Close the upper end of a fan motor's bearing tube, so that damp air from the rotor cannot reach the electronics above. The aluminium tube has a 28.8 mm mouth and is 36.4 mm across its end face; a 30 mm groove runs from 1.5 to 4.5 mm below that face. A 12 mm shaft turns inside, its end 3 mm below the face and able to rise 0.5 mm, and a circuit board lies 7 mm above the face. The tube reaches about 85 °C and cools to -25 °C; the cap must come out by hand for service, and 20,000 are needed a year.

A part that seals, snaps in and comes out by hand wants to be soft, and 85 °C at the seat points to silicone, moulded in one piece.

The plug is 29.3 mm across in a 28.8 mm mouth, so it presses on the bore with 0.25 mm all round. Just below, a bead swells to 30 mm inside the groove, which keeps the cap from creeping out. From the bead the plug tapers to 28.5 mm at its tip, slightly under the mouth, so it starts without tools.

The plug is hollow, with a wall of 1.5 mm at the top and 0.9 mm at the tip. It can fold inward as the bead passes the mouth, and the shaft's end keeps 2.5 mm of room even when it rises.

A 33.3 mm flange, 1.5 mm thick, rests on the tube's end face. It sets the depth, gives the fingers an edge, and leaves 5.5 mm under the board.

CAD program (OpenSCAD, mm):

```openscad
// Dust cap.

$fn = 96;

MOUTH_D = 28.8;
CATCH_D = 30;
CATCH_LAND = 1.5;

function unit(v) = v / norm(v);

// The arc that rounds corner p between its neighbours a and b.
function fillet(a, p, b, radius) =
    let (
        u = unit(a - p),
        v = unit(b - p),
        half = acos(u * v) / 2,
        centre = p + unit(u + v) * radius / sin(half),
        start = p + u * radius / tan(half) - centre,
        angle = atan2(start.y, start.x),
        sweep = -sign(cross(u, v)) * (180 - 2 * half),
        steps = ceil($fn / 8)
    )
    [for (i = [0 : steps])
        centre + radius * [cos(angle + sweep * i / steps), sin(angle + sweep * i / steps)]];

// A face through corners [x, y] or [x, y, radius].
module outline(points) {
    n = len(points);
    xy = [for (p = points) [p.x, p.y]];
    polygon([for (i = [0 : n - 1])
        each len(points[i]) == 3
            ? fillet(xy[(i + n - 1) % n], xy[i], xy[(i + 1) % n], points[i][2])
            : [xy[i]]]);
}

// Revolves corners [r, z] or [r, z, radius] about the fan's axis.
module turned(points) {
    rotate_extrude() outline(points);
}

r = MOUTH_D / 2 + 0.25;  // seals in the tube's mouth

turned([
    [0, 1.5], [r + 1.9, 1.5, 0.5], [r + 2, 0], [r, 0],
    [r, -CATCH_LAND], [CATCH_D / 2, -CATCH_LAND - 0.6],
    [r - 0.4, -4.5], [r - 1.3, -4.5], [r - 1.5, 0, 0.6], [0, 0]
]);
```
